Where the coils of a motor winding turn round behind the stator, neighbouring coils can belong to different phases. A sheet of insulation must part each such pair, 24 at this end of the motor.

- The coils' noses are 6 mm long axially, span radii 58.3 to 73 mm and stand 4.4 mm apart.
- From the noses the coils slant back 18 mm in two layers, then run straight into the stack. The inner layer leans one way and the outer the other, each shifting 20° round the shaft.
- An insulating tape at radius 65.3 to 65.55 already parts the two layers and must stay whole.
- The amplifier is of the 200 V class. Slots reach 145 °C when the thermal cut-out opens.
- The sheet goes in by hand between loose coils, which are then pressed to shape and varnished.
- 72,000 a year.

Two layers that lean opposite ways can't be followed by one flat sheet, so the paper has two legs on a common root. It is 0.25 mm class F laminate with a polyester core, which stands the heat and folds by hand.

The root lies flat against one nose and stands 1.5 mm past its end, to lengthen the path round the edge. The inner leg covers radii 57.8 to 64.8 and the outer one 66.3 to 73. Each is creased to its layer's slope, about 49° and 53° from the shaft's direction, and ends 0.5 mm before the coils straighten.

The 1.5 mm slit between the legs straddles the layer tape. It stops 4.5 mm short of the outer end, so the piece stays in one. That slit is too narrow for a steel-rule die, so the blank is cut by laser and then creased hot.

The model, in CadQuery:

```python
"""Rear phase paper."""

import math
import cadquery as cq

SLOTS = 36
SLOT_ANGLE = 360 / SLOTS
FILM_T = 0.25
FOLD_R = 0.4
COIL_SPAN, COIL_STRAIGHT, COIL_SKEW, COIL_NOSE = 4, 5, 18, 6
OVERHANG = COIL_STRAIGHT + COIL_SKEW + COIL_NOSE
NOSE_FROM, NOSE_TO, NOSE_GAP = 58.3, 73, 4.4  # the end turns are formed to these radii, 3 mm clear of the brackets
PAPER_OUT, PAPER_SLIT, PAPER_SHORT = 1.5, (64.8, 66.3), 0.5  # past the noses; where it straddles the layer tape; short of the straight


def folded(points, thickness, width):
    """A film that rises along z and is folded once, along a middle line of three (y, z) points."""
    (y0, z0), (y1, z1), (y2, z2) = points
    turn = math.atan2(y2 - y1, z2 - z1)

    def side(offset):
        return [
            (y0 - offset, z0),
            (y1 - offset, z1 + offset * math.tan(turn / 2)),
            (y2 - offset * math.cos(turn), z2 + offset * math.sin(turn)),
        ]

    half = math.copysign(thickness / 2, turn)
    inside, outside = side(-half), side(half)
    return (
        cq.Workplane("YZ")
        .polyline(inside + outside[::-1])
        .close()
        .extrude(width)
        .edges(cq.selectors.NearestToPointSelector((width / 2, *inside[1])))
        .fillet(FOLD_R)
        .edges(cq.selectors.NearestToPointSelector((width / 2, *outside[1])))
        .fillet(FOLD_R + thickness)
    )


PAPER_Y, PAPER_END = (FILM_T - NOSE_GAP) / 2, -COIL_NOSE - PAPER_OUT
PAPER_LEGS = [(NOSE_FROM - 0.5, PAPER_SLIT[0], 1), (PAPER_SLIT[1], NOSE_TO, -1)]  # inner and outer radius, and the way it leans
PAPER_ROOT = -COIL_NOSE / 2


def paper_line(inner, outer, way):
    """The (y, z) middle line of one leg: on the nose, then midway between the two coils."""
    lean = way * (inner + outer) / 2 * math.sin(math.radians(COIL_SPAN * SLOT_ANGLE / 2)) / COIL_SKEW
    end = COIL_SKEW - PAPER_SHORT
    return [(PAPER_Y, PAPER_END), (PAPER_Y, PAPER_Y / lean), (lean * end, end)]


def make_front_phase_paper():
    part = (
        cq.Workplane("XY", origin=(sum(PAPER_SLIT) / 2, PAPER_Y, PAPER_END))
        .box(2 * (PAPER_SLIT[1] - PAPER_SLIT[0]), FILM_T, PAPER_ROOT - PAPER_END, centered=(True, True, False))
    )
    for inner, outer, way in PAPER_LEGS:
        ring = cq.Workplane("XY").circle(outer).circle(inner).extrude(OVERHANG, both=True)
        leg = folded(paper_line(inner, outer, way), FILM_T, NOSE_TO).intersect(ring)
        part = part.union(leg)
    return part


front = make_front_phase_paper()

result = front.mirror("XY")
```
